A lift motor has to sit in the round plastic pod at the end of a drone's boom, and come out upwards for service with its leads still plugged. Design the piece between motor and pod. There are four per aircraft, so 320 a year.

Datum: the motor's axis. The motor's base is 46 mm across and has four M3 threads on a 25 mm circle, and its screws come from below. Its bell, 56 mm across, turns 5 mm above the pod's edge. The pod offers a round seat of 59.2 mm with four lugs on a 50 mm circle, drilled for M3 screws, also from below. Both patterns lie at 45° to the boom. A key in the seat, 4 mm wide, reaches in to 27.5 mm from the axis on the side away from the boom.

Three 3.4 mm leads come up side by side into the underside of the motor's base, 20.5 mm from the axis on the boom's side, and cooling air must pass. Thrust is 68 N upwards, torque 1.25 N m. The motor runs hot.

Screwed straight to plastic, a hot motor would slowly loosen. A metal disc takes the motor's screws and spreads heat and load over the pod's seat. Everything is flat, so I laser-cut it from 3 mm 6061-T6 and tumble the edges.

The disc is 59 mm across, 0.1 mm a side smaller than the seat. Four 3.4 mm holes on 25 mm take the motor's screws. On the 50 mm circle the plate itself is tapped M3 in a jig, so screws through the lugs draw it down and no nut is needed. Each carries 68 / 4 = 17 N of thrust.

A 4.4 mm notch fits the pod's key, so the plate goes in only one way round and the leads always meet their opening. That is one of three slots, 18 x 10 mm, at the boom's side and to left and right. The leads take 11.4 mm of the first; the others pass air. They leave at least 3.6 mm of rim. The motor's base covers the slots out to 23 mm from the axis, so each of those two is open only over a strip about 2.5 mm wide, some 45 mm². The wider way for the motor's air is the gap under its bell, π x 56 x 5 = 880 mm². A 12 mm hole in the middle clears the shaft's end.

The part in CadQuery (millimetres):

```python
"""Motor plate."""

import cadquery as cq

PLATE = 3
MOTOR_PLATE_D = 59
PLATE_PCD = 50
MOTOR_PCD = 25

plate = (
    cq.Workplane("XY")
    .circle(MOTOR_PLATE_D / 2)
    .circle(6)
    .extrude(PLATE)
    # motor base: four M3 on 25
    .polarArray(MOTOR_PCD / 2, 45, 360, 4)
    .circle(1.7)
    .cutBlind(PLATE)
    # M3
    .polarArray(PLATE_PCD / 2, 45, 360, 4)
    .circle(1.5)
    .cutBlind(PLATE)
    .polarArray(20.5, 0, 180, 3)
    .slot2D(18, 10, 90)
    .cutBlind(PLATE)
    .pushPoints([(0, -MOTOR_PLATE_D / 2)])
    .rect(4.4, 4.4)
    .cutBlind(PLATE)
)

result = plate
```
